- Last gear of a 48:1 gearmotor, together with the shaft end that drives a wheel.
- Datum: output axis; z towards the wheel, 0 at the gearbox's middle.
- Driving pinion: nylon, 10 teeth, module 0.6, 25 degrees, shift 0.2, on a parallel axis 12 away, from z = 2.9 to 7.6. Reduction 3:1.
- Another gear turns below z = 3.3.
- Housing wall with a 5.6 bore from z = 7.8 to 9.4.
- Standard wheel: seats at z = 10.4 on a shaft 5.4 across with flats 3.7 apart, 8 long; an optional 2 mm screw holds it.
- Steel pin from below, 2 across, its last 2.5 a 1.6 square, ending at z = 11; it must turn with this part.
- Room in the housing: 10 radius.
- Wheel load 3.9 N at z = 29.4; 0.225 N m when blocked.
- 40,000 a year.

Gear and shaft end are one acetal moulding, so the 0.225 N m of a blocked wheel crosses no joint between them. Acetal also suits the nylon pinion and the plain bearing in the wall.

The 30 teeth are 4.2 wide, all the height between the gear below and the wall, because this mesh carries the most: 225 / 9 = 25 N. A solid wheel of that height would sink in moulding, so it is cored from below to a 2 mm web, with about 1.5 mm of rim under the roots.

The pin is pressed into a round seat, 0.02 tight, which ends in a square on a closed floor. The square makes it turn with the gear and the floor sets its depth. Above it, a blind hole 1.6 across and 6 deep takes the wheel screw. The shaft's round sides taper by 0.6 degrees for release.

CAD program (CadQuery, mm):

```python
"""Output gear. The wheel is cored out from below, between hub and rim."""

from math import acos, cos, degrees, pi, radians, sin, tan
import cadquery as cq

DRAFT = 0.75  # degrees, on moulded walls
LEAD_IN = 0.3  # chamfer on bores and shaft ends
PRESS = 0.02  # a steel pin's interference in plastic; a fine knurl, where it has one, stands 0.03 proud and is drawn plain
BOX_T = 18.8
BOX_WALL = 1.3
BOX_INSIDE = BOX_T / 2 - BOX_WALL
SHAFT_D, SHAFT_FLATS, SHAFT_SHOULDER, SHAFT_END, SHAFT_BORE = 5.4, 3.7, 10.4, 18.4, 1.6  # the TT gearmotor's shaft
SHAFT_BORE_DEPTH = 6  # for a 2 mm wheel screw
SHAFT_DRAFT = 0.6  # on the round beside the flats, and in the wheel's socket
JOURNAL_BOSS_H = 0.3
END_FLOAT = 0.2
PIN_D = 2
PIN_CHAMFER = 0.2
SHAFT_PIN_L = 22
SQUARE_AF, SQUARE_D, SQUARE_L = 1.6, 1.9, 2.5  # the shaft pin's upper end keys the output gear, and passes freely through the first gear's bore
MODULE, PRESSURE_ANGLE, BACKLASH, SHIFT = 0.6, 25, 0.1, 0.2  # the three spur stages
PINION_ADDENDUM, WHEEL_ADDENDUM, TIP_CLEARANCE = 0.7, 0.6, 0.15  # long teeth, which stay in mesh through the play of the bores
WHEEL_TEETH = 30
GEAR_FLOAT = 0.1  # between two gears on one pin
FIRST_TOP = 3.3
OUTPUT_WEB, OUTPUT_RIM_R = 2, 6.6
GEAR_TOP = BOX_INSIDE - JOURNAL_BOSS_H - END_FLOAT


def polar(radius, angle):
    return (radius * cos(radians(angle)), radius * sin(radians(angle)))


def turned(points):
    """A body of revolution about z through (radius, z) points."""
    return cq.Workplane("XZ").polyline(points).close().revolve(360, (0, 0, 0), (0, 1, 0))


def drafted_post(d, foot, tip):
    """A round boss or core pin, d across at its tip and wider at its foot."""
    return turned([(0, foot), (d / 2 + abs(tip - foot) * tan(radians(DRAFT)), foot), (d / 2, tip), (0, tip)])


def tooth_angle(teeth, shift, roll, angle):
    """Half the angle that an involute tooth fills where its pressure angle is roll, in radians, without backlash."""
    alpha = radians(angle)
    return (pi / 2 + 2 * shift * tan(alpha)) / teeth + tan(alpha) - alpha - tan(roll) + roll


def gear_disc(teeth, shift, bottom, top):
    """Involute flanks, with a full round at the root."""
    pitch, step = MODULE * teeth / 2, 360 / teeth
    base = pitch * cos(radians(PRESSURE_ANGLE))
    tip, root = pitch + WHEEL_ADDENDUM, pitch - PINION_ADDENDUM - TIP_CLEARANCE

    def roll(radius):
        return acos(min(base / radius, 1))

    def half(radius):
        return degrees(tooth_angle(teeth, shift, roll(radius), PRESSURE_ANGLE) - BACKLASH / 4 / pitch)

    foot = root
    for _ in range(8):  # where the root's round runs into the flank
        gap = radians(step / 2 - half(foot))
        foot = root * cos(roll(foot) + gap) / (cos(roll(foot)) - sin(gap))
    middle = (foot + tip) / 2

    outline = cq.Workplane("XY", origin=(0, 0, bottom)).moveTo(*polar(foot, -half(foot)))
    for k in range(teeth):
        a = k * step
        outline = (
            outline
            .threePointArc(polar(middle, a - half(middle)), polar(tip, a - half(tip)))
            .lineTo(*polar(tip, a + half(tip)))
            .threePointArc(polar(middle, a + half(middle)), polar(foot, a + half(foot)))
            .threePointArc(polar(root, a + step / 2), polar(foot, a + step - half(foot)))
        )
    return outline.close().extrude(top - bottom)


def shaft_end():
    """The journal, the two flats and the blind screw hole of one end of the output shaft."""
    r = SHAFT_D / 2
    tip = r - (SHAFT_END - LEAD_IN - SHAFT_SHOULDER) * tan(radians(SHAFT_DRAFT))
    end = turned([(0, GEAR_TOP), (r, GEAR_TOP), (r, SHAFT_SHOULDER), (tip, SHAFT_END - LEAD_IN), (tip - LEAD_IN, SHAFT_END), (0, SHAFT_END)])
    flat = SHAFT_FLATS / 2
    beside = (
        cq.Workplane("YZ")
        .polyline([(flat, SHAFT_SHOULDER), (SHAFT_D, SHAFT_SHOULDER), (SHAFT_D, SHAFT_END), (flat - LEAD_IN, SHAFT_END), (flat, SHAFT_END - LEAD_IN)])
        .close()
        .extrude(SHAFT_D, both=True)
    )
    return (
        end.cut(beside)
        .cut(beside.mirror("XZ"))
        .cut(drafted_post(SHAFT_BORE, SHAFT_END, SHAFT_END - SHAFT_BORE_DEPTH))
    )


def shaft_pin_seat(mouth):
    """A round press seat, which ends in a square; the pin's flat end stops on its closed floor."""
    r, floor = (PIN_D - PRESS) / 2, SHAFT_PIN_L / 2
    step = floor - SQUARE_L + PIN_CHAMFER
    seat = turned([(0, mouth), (r + LEAD_IN, mouth), (r, mouth + LEAD_IN), (r, step), (SQUARE_AF / 2, step + PIN_CHAMFER), (0, step + PIN_CHAMFER)])
    plane = cq.Workplane("XY", origin=(0, 0, step))
    square = (
        plane.circle((SQUARE_D + PRESS) / 2).extrude(floor - step)
        .intersect(plane.rect(SQUARE_AF + PRESS, SQUARE_AF + PRESS).extrude(floor - step))
    )
    return seat.union(square)


foot, web = FIRST_TOP + GEAR_FLOAT, GEAR_TOP - OUTPUT_WEB
coring = (
    turned([(SHAFT_D / 2, foot), (OUTPUT_RIM_R, foot), (OUTPUT_RIM_R - 0.1, web), (SHAFT_D / 2 + 0.1, web)])
    .faces(">Z").edges().fillet(0.6)
)
result = (
    gear_disc(WHEEL_TEETH, -SHIFT, foot, GEAR_TOP)
    .cut(coring)
    .union(shaft_end())
    .cut(shaft_pin_seat(foot))
)
```
